The ring frames a robot's glowing eye and holds the lens in place. It has to come off by hand when the lamp needs attention.

- Datum: the eye's axis and the front face of the lens stack. Distances run backward from there.
- Lens stack: 43.6 mm across. It must be pressed back and show at least a 40 mm window.
- Cup: 48 mm outside, with its mouth at 0.5 mm.
- The cup has three spring fingers, 5 mm wide, with barbs 0.7 mm proud. A barb rises from 0.5 mm, is full from 1.2 to 1.8, and slopes away to nothing at 2.5.
- The slits beside the fingers run back to 7 mm and should be hidden.
- Room: 28 mm from the axis, where a moving brow passes. The head's wall starts 12 mm back.
- Indoors, hand forces only. Two a year.

The cup already has the springs, so the ring can be a plain round shape with a groove, and it goes on at any angle.

The window is 41 mm, which leaves a lip 1.3 mm wide over the lens edge. Behind it a groove 49.8 mm across takes the barbs. The groove's rear side slopes like theirs, so that the fingers' spring force draws the ring back onto the lens and takes up differences in lens thickness. If the two slopes only touched with the ring on the lens, the fingers would stand unbent, and a thinner lens would be loose. So this slope lies 0.25 mm forward of that, and runs from 1.35 to 2.05 mm behind the lens face. The fingers stay bent by 0.25 mm, half of the 0.5 mm by which their barbs catch, and press on any lens within 0.2 mm of its proper thickness. The bore then narrows to 48.4 mm, 0.2 a side on the cup, and opens again at the back as a cone that pushes the fingers in during fitting.

The ring ends 7.5 mm behind the lens face, just past the slits. At 53 mm outside it stays 1.5 mm inside the brow's limit, and the wall over the groove is 1.6 mm, thinning to 1.35 mm at the groove's front corner, where the outside is rounded.

It is sintered PA12, printed face down so that it comes out round with a smooth front.

The part in build123d (millimetres):

```python
"""Eye ring. Its front face is at z = 0 and z points forward, so the lens stack's front face is at z = -2.5."""

from build123d import *

SEAT_PLAY = 0.2
RING_D, RING_L, WINDOW_D, RING_LIP, RING_ROUND, WINDOW_EDGE, RING_EDGE = 53, 10, 41, 2.5, 3.5, 0.8, 0.5
EYE_D = 48
FINGER_BARB = 0.7
FINGER_CATCH = 5
FINGER_BEND = 0.25  # stays in the fingers with the ring on, and presses the lens


def rounded(corners):
    """A polygon through (x, y, corner radius)."""
    with BuildSketch() as outline:
        Polygon(*[c[:2] for c in corners], align=None)
        for x, y, r in corners:
            if r:
                fillet(outline.vertices().sort_by_distance((x, y, 0))[0], r)
    return outline.sketch if outline.face().normal_at().Z > 0 else Sketch([-outline.face()])


def turned(corners):
    """A solid of revolution about z through (radius, z, corner radius)."""
    section = rounded([(*c, 0)[:3] for c in corners])
    with BuildPart() as body:
        with BuildSketch(Plane.XZ):
            add(section)
        revolve(axis=Axis.Z)
    return body.part


window, rim, bore = WINDOW_D / 2, RING_D / 2, EYE_D / 2 + SEAT_PLAY
groove = bore + FINGER_BARB  # room for the fingers' barbs, with 0.2 to spare a side

result = turned([(window, -RING_LIP), (window, -WINDOW_EDGE), (window + WINDOW_EDGE, 0), (rim, 0, RING_ROUND), (rim, RING_EDGE - RING_L), (rim - RING_EDGE, -RING_L),
               (groove, -RING_L), (bore, 3 * FINGER_BARB - RING_L), (bore, SEAT_PLAY + FINGER_BEND - FINGER_CATCH),
               (groove, SEAT_PLAY + FINGER_BEND + FINGER_BARB - FINGER_CATCH), (groove, -RING_LIP)])
```
